Datum: the wheel's axis and the outer face of its tyre; depths run inward.

- Carries one free-running wheel of a pool cleaner under water.
- Tyre: soft rubber (TPE) moulded over the hub, 82.5 mm tread radius, from 0 to 40 mm deep. It needs a stiff rim inside with at least 4 mm of rubber over it.
- Two plain bushes, 14 mm across and 10 mm long, pressed in from both ends. Their flanges, 19 mm across, seat at depths of 8 and 43 mm.
- A round cap, 27 mm across, stands at 8 mm depth. Its three barbed legs, at 30°, 150° and 270°, hook 2.7 mm further in and reach to 14.3 mm radius.
- Load: 170 N on the tread when the full robot is set down on one wheel.
- Chlorinated water and sun.
- 80,000 a year.

A hub moulded in UV-stabilised PP takes up almost no water and needs no finish; plain PP would grow brittle in the sun. The rim is a ring of 77.5 mm outer radius, from 6.5 to 36 mm deep, and tapers from 3 mm thick to 2.2 mm at its inner edge. That leaves 5 mm of rubber on the tread and 4 mm beyond the rim's inner edge.

A domed dish, 2.6 mm thick, joins rim and boss. It has three windows, with arms between them. Since the load acts at the tread's middle, 20 mm deep, and the boss reaches to 43 mm, ribs run from the boss out along the arms and toward the windows to keep the dish from tilting. Their draft thickens them from 1.4 mm at the boss's inner end to 2.3 mm at the dish. That is close to the dish's own thickness, so sink marks can show on its face.

The bore is 14 mm at both mouths and narrows by 0.55° to its middle, so two core pins release and the bushes tighten as they go in. The cap's recess has a 2.6 mm floor, just under the 2.7 mm reach of the barbs. Three slots let the legs through, and the barbs catch 0.6 mm behind their outer edges.

The model, in FreeCAD:

```python
"""Wheel hub. z = 0 is the tyre's outer face and z points outward along the axis, so depths are negative."""

import math
import FreeCAD as App
import Part
from FreeCAD import Vector

DRAFT = 0.7
SEAT_DRAFT = 0.55
TYRE_W = 40
LIP_R = 64
RIM_R = 74.5
RIM_T = 3
DISH_TOP, DISH_EDGE, DISH_T, ARM_STEP = 0.5, -3.5, 2.6, -6.5
WINDOW_R, WINDOW_AT, WINDOW_DEEP = 48, 92, -10.5
CAP_D, CAP_FLOOR, HUB_END, HUB_D = 28, -8, -43, 20
CAP_PLAY = 0.4
CAP_LEG_TURNS = (30, 150, 270)
BUSH_D = 14

ORIGIN = Vector(0, 0, 0)
AXIS = Vector(0, 0, 1)


def tan(degrees):
    return math.tan(math.radians(degrees))


def outline(points):
    """A polygon through these points."""
    return Part.Face(Part.makePolygon(points + points[:1]))


def half_section(points):
    """Radius and height of a round piece."""
    return outline([Vector(p[0], 0, p[1]) for p in points])


def post(d, root, tip, draft=DRAFT):
    """A drafted boss or core pin, d across at its tip."""
    height = abs(tip - root)
    base, way = Vector(0, 0, root), Vector(0, 0, tip - root)
    if draft:
        return Part.makeCone(d / 2 + height * tan(draft), d / 2, height, base, way)
    return Part.makeCylinder(d / 2, height, base, way)


def web(points, t, up=True, draft=DRAFT):
    """A drafted rib with this outline in the xz plane, t thick at its upper or lower edge.

    A third number rounds that corner.
    """
    plate = half_section(points).translated(Vector(0, -t - 9, 0)).extrude(Vector(0, 2 * t + 18, 0))
    for x, z, r in [p for p in points if len(p) > 2]:
        corner = [e for e in plate.Edges if math.hypot(e.CenterOfMass.x - x, e.CenterOfMass.z - z) < 1e-4]
        plate = plate.makeFillet(r, corner)
    left, right = min(p[0] for p in points) - 1, max(p[0] for p in points) + 1
    low, high = min(p[1] for p in points) - 1, max(p[1] for p in points) + 1
    a, b = (t / 2 + (high - low) * tan(draft), t / 2)[::1 if up else -1]
    wedge = outline([Vector(left, -a, low), Vector(left, a, low), Vector(left, b, high), Vector(left, -b, high)])
    return plate.common(wedge.extrude(Vector(right - left, 0, 0)))


def sector(points, turn, span):
    """A part of a round piece, so many degrees wide about this direction."""
    return half_section(points).rotated(ORIGIN, AXIS, turn - span / 2).revolve(ORIGIN, AXIS, span)


def dish_arc(depth, r0, r1):
    """The hub's domed face between two radii, or so far under it."""
    rise = DISH_TOP - DISH_EDGE
    ball = (LIP_R ** 2 + rise ** 2) / (2 * rise)
    points = [Vector(r, 0, DISH_TOP - depth - ball + math.sqrt(ball ** 2 - r ** 2)) for r in (r0, (r0 + r1) / 2, r1)]
    return Part.Arc(*points).toShape()


def hub_section():
    """The dish from its boss to the rim, which lies inside the tyre."""
    r, edge, deep, floor = CAP_D / 2, LIP_R - 0.5, 4 - TYRE_W, CAP_FLOOR - DISH_T
    face, back = dish_arc(0, r, edge), dish_arc(DISH_T, r + 2.4, edge - 2.6)
    rim = [(edge, ARM_STEP), (RIM_R + RIM_T, ARM_STEP), (RIM_R + RIM_T - 0.4, deep), (RIM_R + 0.4, deep),
           (RIM_R, ARM_STEP - DISH_T), (edge - 2.4, ARM_STEP - DISH_T)]
    waist = (BUSH_D / 2 - (CAP_FLOOR - HUB_END) / 2 * tan(SEAT_DRAFT), (CAP_FLOOR + HUB_END) / 2)
    boss = [(r - (DISH_TOP - CAP_FLOOR) * tan(SEAT_DRAFT), CAP_FLOOR), (BUSH_D / 2, CAP_FLOOR), waist, (BUSH_D / 2, HUB_END),
            (HUB_D / 2 + 0.2, HUB_END), (HUB_D / 2 + 0.6, floor), (r + 2.2, floor)]
    lines = [Part.makePolygon([face.Vertexes[end].Point, *[Vector(x, 0, z) for x, z in points], back.Vertexes[end].Point])
             for end, points in ((0, boss), (-1, rim))]
    return Part.Face(Part.Wire([face, *lines[1].Edges, back, *reversed(lines[0].Edges)]))


def make_hub():
    r, edge = CAP_D / 2, LIP_R - 0.5
    hub = hub_section().revolve(ORIGIN, AXIS, 360)
    for start, end in ((60, LIP_R + 4), (0, WINDOW_AT - WINDOW_R - 1)):      # ribs along the arms and toward the windows
        root = [(edge - 1.5, DISH_EDGE - 1.3), (edge - 1.2, ARM_STEP - 1), (end, ARM_STEP - 1)] if start else [(end, -2.6)]
        rib = web([(HUB_D / 2 - 1, CAP_FLOOR - 1), (r + 1, CAP_FLOOR - 1), (r + 1, -1.5), *root,
                   (end - 0.5, WINDOW_DEEP + (-2 if start else 3)), (24, WINDOW_DEEP - 8, 24),
                   (HUB_D / 2 + 1.5, HUB_END + 2), (HUB_D / 2 - 1, HUB_END + 2)], 1.4, up=False)
        hub = hub.fuse([rib.rotated(ORIGIN, AXIS, start + turn) for turn in (0, 120, 240)]).removeSplitter()
    return hub.cut(hub_windows() + cap_slots()).removeSplitter()


def cap_slots():
    r, low, high = CAP_D / 2 - CAP_PLAY + 0.1, CAP_FLOOR - DISH_T - 0.5, CAP_FLOOR + 0.5
    return [sector([(r - 2.5, low), (r, low), (r, high), (r - 2.5, high)], turn, 32) for turn in CAP_LEG_TURNS]


def hub_windows():
    window = post(2 * WINDOW_R, WINDOW_DEEP - 1, 2).translated(Vector(WINDOW_AT, 0, 0))
    window = window.common(post(2 * RIM_R - 1, WINDOW_DEEP - 2, 3, 0))
    return [window.rotated(ORIGIN, AXIS, turn) for turn in (0, 120, 240)]


result = make_hub()
Part.show(result)
```
